Each shoe of a dancing doll hangs from its shin by one small part; with two per doll, 1,000 are needed a year. The ankle pin, 1.5 mm in diameter, crosses a slit 1.2 mm wide in the shin and is the datum. The slit's roof is 1.8 mm above the pin's centre. The shoe's wooden top lies 8.95 mm below the centre, with two holes of 0.5 mm, 5.3 mm deep, 2.4 mm ahead of and behind the pin. A fixed 1 mm stop pin crosses the slit 3.5 mm from the ankle pin, and this part must strike it at both ends of a swing of about 29°. Landings push up with about the doll's 0.45 N, up to five times a second, indoors.

Spring wire of 0.6 mm, bent in one plane, runs in the 1.2 mm slit with 0.3 mm on each side. The eye is bent to 1.2 mm radius at the wire's centre, so it is 1.8 mm wide inside and hangs loosely on the 1.5 mm pin. A landing lifts it 0.45 mm from where it hangs, and the slit's roof then takes the thrust.

The swing comes from the legs' slant. Parallel legs at the eye's width would give only 2 x asin(0.4 / 3.5) = 13° between contacts with the stop pin. Spreading each leg by 8° adds 16° and makes 29°.

The slants end 0.5 mm above the shoe, at a spread of 2.4 mm each way. From there the legs run straight down, 5 mm into the wood. The wire is 0.1 mm thicker than its holes and holds by being driven in.

CAD program (build123d, mm):

```python
"""Ankle staple. Built about the ankle pin, on which its eye hangs."""

from math import radians, sin, tan
from build123d import *

WALL_TOP = 78
LID_T = 5
LID_TOP = WALL_TOP + LID_T
ANKLE_Z = 104
SOLE_Z, SHOE_H = LID_TOP + 0.05, 12
STAPLE_WIRE, STAPLE_R, STAPLE_SPREAD, STAPLE_SLANT, STAPLE_IN = 0.6, 1.2, 2.4, 8, 5
STAPLE_APEX = STAPLE_R / sin(radians(STAPLE_SLANT))
STAPLE_KNEE = STAPLE_APEX - STAPLE_SPREAD / tan(radians(STAPLE_SLANT))
STAPLE_END = SOLE_Z + SHOE_H - STAPLE_IN - ANKLE_Z

with BuildPart() as staple:
    with BuildLine(Plane.YZ):
        FilletPolyline((-STAPLE_SPREAD, STAPLE_END), (-STAPLE_SPREAD, STAPLE_KNEE), (0, STAPLE_APEX), (STAPLE_SPREAD, STAPLE_KNEE), (STAPLE_SPREAD, STAPLE_END),
                       radius=STAPLE_R)
    with BuildSketch(Plane.XY.offset(STAPLE_END)):
        with Locations((0, -STAPLE_SPREAD)):
            Circle(STAPLE_WIRE / 2)
    sweep()

result = staple.part
```
